The steering handle of a ride-on pallet truck swivels on this post. Heights are from the base of the fixed bearing housing.

- Two 6008 bearings (40 bore, 15 wide), at 6 to 21 and 107 to 122.
- The housing's top is at 122. On it lies a felt ring, 72 x 90 x 2.5, which has to drag on the post.
- The handle's base sits at 138, on four M8 screws on a 66 mm circle.
- Below, an angle sensor's hub, bore 35, is clamped from -14 to -41.
- An 8 mm dowel in the post, at height 131, must reach two fixed pins at radius 54 to limit the swivel.
- Three cables, of 6, 3 and 3 mm, pass up the middle.

A driver may lean on the grip, 454 mm above the base's seat, with 500 N. It turns 90 degrees each way, by hand. 150 a year.

Bearings, felt, sensor and cables all share one axis, so the post is turned as one hollow piece from heat-treated 42CrMo4.

The shaft is 39.98 mm, a slide fit in both bearings. A 46 mm collar rests on the upper one, and a circlip groove just under the lower one keeps the post from lifting out. Below that it steps down to 35 mm for the sensor and ends at -42.

A 90 mm flange runs from 124 to 138. Its underside is 2 mm above the housing, so it squeezes the 2.5 mm felt and the handle stays where it is left. The flange takes the four M8 threads, and a 16 mm deep hole in its rim holds the stop dowel.

The 24 mm bore passes the cables with room for plugs to be fitted later. Its lower edge is rounded to a 2 mm radius, because the cables bend into the bore there and a sharp edge would chafe them as the post turns around them. Leaning on the grip bends the shaft at the upper bearing by 500 x 478 N mm, or 44 MPa.

CAD program (FreeCAD, mm):

```python
"""Tiller post."""

import math

import FreeCAD as App
import Part
from FreeCAD import Vector

sin = lambda degrees: math.sin(math.radians(degrees))
cos = lambda degrees: math.cos(math.radians(degrees))
polar = lambda r, angle, centre=(0, 0): (centre[0] + r * cos(angle), centre[1] + r * sin(angle))
circle_of = lambda r, count, start=0, centre=(0, 0): [polar(r, start + 360 * k / count, centre) for k in range(count)]
DOWN = Vector(0, 0, -1)
REAR = Vector(-1, 0, 0)
DOWEL_PRESS = 7.98
TOP_Z = 800
TURRET_Z = 938


def turned(edges):
    """Revolves a half section in the XZ plane about the Z axis."""
    return Part.Face(Part.Wire(edges)).revolve(Vector(0, 0, 0), Vector(0, 0, 1), 360)


def bore(start, way, d, depth):
    return Part.makeCylinder(d / 2, depth, Vector(*start), way)


HOUSING_H = 122
POST_BORE = 24
DOWEL_DEPTH = 16
POST_STOP = (45, 0, HOUSING_H + 9)
TURRET_SCREWS = circle_of(33, 4, 45)

h, top, r = HOUSING_H, TURRET_Z - TOP_Z, 19.99  # a g6 slide for the bearings, between shoulder and circlip
inner, rounding = POST_BORE / 2, 2
profile = [(inner + rounding, -42), (17, -42), (17.5, -41.5), (17.5, 0), (r, 1), (r, 4.15), (18.75, 4.15), (18.75, 6), (r, 6), (r, h), (23, h), (23, h + 2), (45, h + 2), (45, top), (inner, top), (inner, -42 + rounding)]
points = [Vector(x, 0, z) for x, z in profile]

# the bore's lower edge is rounded for the cables
middle = Vector(inner + rounding * (1 - cos(45)), 0, -42 + rounding * (1 - sin(45)))
lower_edge = Part.Arc(points[-1], middle, points[0]).toShape()

post = turned(Part.makePolygon(points).Edges + [lower_edge])
holes = [bore((x, y, top), DOWN, 8, top - h - 2) for x, y in TURRET_SCREWS]
holes.append(bore(POST_STOP, REAR, DOWEL_PRESS, DOWEL_DEPTH))

result = post.cut(holes).removeSplitter()
Part.show(result)
```
